- Leads wet mortar from a level hose coupling down into the upright barrel of a print nozzle.
- Barrel: a socket 33.9 mm in diameter and 35 deep, open at the top; the bore below it is 25.
- Coupling: a level socket of 33.9 mm, 14 deep; the bore beyond it is 25. Its axis is 88 mm above the barrel's top, and its bottom is 240 mm out from the barrel's axis.
- Both joints must be tight and permanent. Barrel and coupling are stainless steel.
- Pressure: 17 bar. The mortar is abrasive and sets if it stands, so the inside must be easy to flush.
- 400 a year.

Sockets of 33.9 mm take standard DN 25 pipe, 33.7 × 3.2. In stainless 304 it can be welded straight to both neighbours and withstands washing. At 17 bar the hoop stress is 1.7 × 13.65 / 3.2 = 7 MPa, so nearly all of the wall is there to wear.

One bend on a mandrel replaces a bought elbow with two more welds inside the flow. Its 70 mm centreline radius is about twice the pipe's diameter, and leaves 18 mm straight above the barrel for the weld. The vertical leg goes 35 mm into the socket; the level leg is 170 mm long after the bend.

The pipe's bore is 27.3 mm, so there is a 1.15 mm ledge at each end, where it meets the 25 of the coupling and of the barrel. Mortar can settle at both, and flushing must reach them. I accept that for standard pipe.

The part in CadQuery (millimetres):

```python
"""Inlet elbow."""

import cadquery as cq

PIPE_AT = 80
PIPE = 33.7
PIPE_WALL = 3.2
PIPE_LOW, PIPE_HIGH, PIPE_BEND, PIPE_END = -35, 88, 70, 320

path = (
    cq.Workplane("XZ")
    .moveTo(0, PIPE_LOW)
    .lineTo(0, PIPE_HIGH - PIPE_BEND)
    .tangentArcPoint((PIPE_BEND, PIPE_HIGH), relative=False)
    .lineTo(PIPE_END - PIPE_AT, PIPE_HIGH)
)

part = (
    cq.Workplane("XY", origin=(0, 0, PIPE_LOW))
    .circle(PIPE / 2)
    .circle(PIPE / 2 - PIPE_WALL)
    .sweep(path)
)

result = part
```
